Leaks inside a dryer cabinet fall into a drip pan, and this sheet is the pan's floor, carried on two steel rails 318.2 mm apart whose tops are 25.4 mm wide. Measured forward from the edge of a drain trap, the pan's 6.35 mm polypropylene walls enclose 3.3 to 693.3 mm, 316 mm wide outside and 40 mm high; M5 screws enter the rails at 81.3 and 615.3 mm, 171.8 mm each side of the centre, and a drain pipe of 21.3 mm outside diameter hangs from the centre line at 31.3 mm. The cabinet's sides are 370 mm apart and its front posts start at 718 mm; the pan holds 8 l of water, must grow with heat without pulling at its screws, and is welded without a jig, 150 times a year.

One flat sheet serves as both floor and mounting flange. I rout it from 6.35 mm polypropylene, 366 by 690 mm. It reaches past the walls and lies 23.9 mm wide on each rail, with 2 mm left to each cabinet side.

Grooves 1.5 mm deep place the four walls, so they can be welded without a jig. Those for the sides are 6.55 mm wide and run the full length; those for the ends are open rebates at the edges.

The screw holes are 7 mm for M5, which leaves 1 mm each way. Over the 534 mm between screws, 20 °C of warming makes plastic grow about 1.4 mm more than steel, or 0.7 mm at each end.

When full, 40 mm of water presses with 0.0004 N/mm². Across the 318 mm span that gives 0.0004 × 318² / 8 = 5 N mm per mm of length, or 0.8 MPa in the sheet, and at most about three times that beside the drain's hole. A 21.4 mm hole takes the drain pipe.

The model, in CadQuery:

```python
"""Pan floor. Leaks run down the shelves and fall into the pan. Its edges lie on the base rails, with play round the screws.

y runs forward from the cabinet's rear: the drain trap's edge lies at y = 118.7. The underside is on z = 0.
"""

import cadquery as cq

REBATE = 1.5
DADO_PLAY = 0.1
WIDTH = 389
SHELL_T = 9.5
INSIDE = WIDTH / 2 - SHELL_T
SHELL_PLAY = 0.5  # between each side and the frame
REAR_W = 2 * INSIDE - 4
TUBE = 25.4
POST_X = INSIDE - SHELL_PLAY - TUBE / 2
BOX_T = 6.35
VENT_PIPE = (21.3, 2.8)
PAN_W = 316
PAN_Y = (122, 812)
PAN_SCREW_Y = (200, 734)
PAN_DRAIN_AT = (0, 150)

PAN_L = PAN_Y[1] - PAN_Y[0]
PAN_MIDDLE = sum(PAN_Y) / 2
PAN_SCREWS = [(x, y) for y in PAN_SCREW_Y for x in (-POST_X, POST_X)]

# Dadoes for the side walls and rebates for the end walls join in one ring
housings = (
    cq.Workplane("XY", origin=(0, PAN_MIDDLE, BOX_T - REBATE))
    .rect(PAN_W + 2 * DADO_PLAY, PAN_L)
    .rect(PAN_W - 2 * BOX_T - 2 * DADO_PLAY, PAN_L - 2 * BOX_T)
    .extrude(2 * REBATE)
)

result = (
    cq.Workplane("XY", origin=(0, PAN_MIDDLE, 0))
    .rect(REAR_W, PAN_L)
    .extrude(BOX_T)
    .edges("|Z")
    .fillet(3)
    .cut(housings)
    .faces(">Z")
    .workplane(origin=(0, 0, BOX_T))
    .pushPoints(PAN_SCREWS)
    .hole(7)
    .faces(">Z")
    .workplane(origin=(0, 0, BOX_T))
    .pushPoints([PAN_DRAIN_AT])
    .hole(VENT_PIPE[0] + 0.1)
)
```
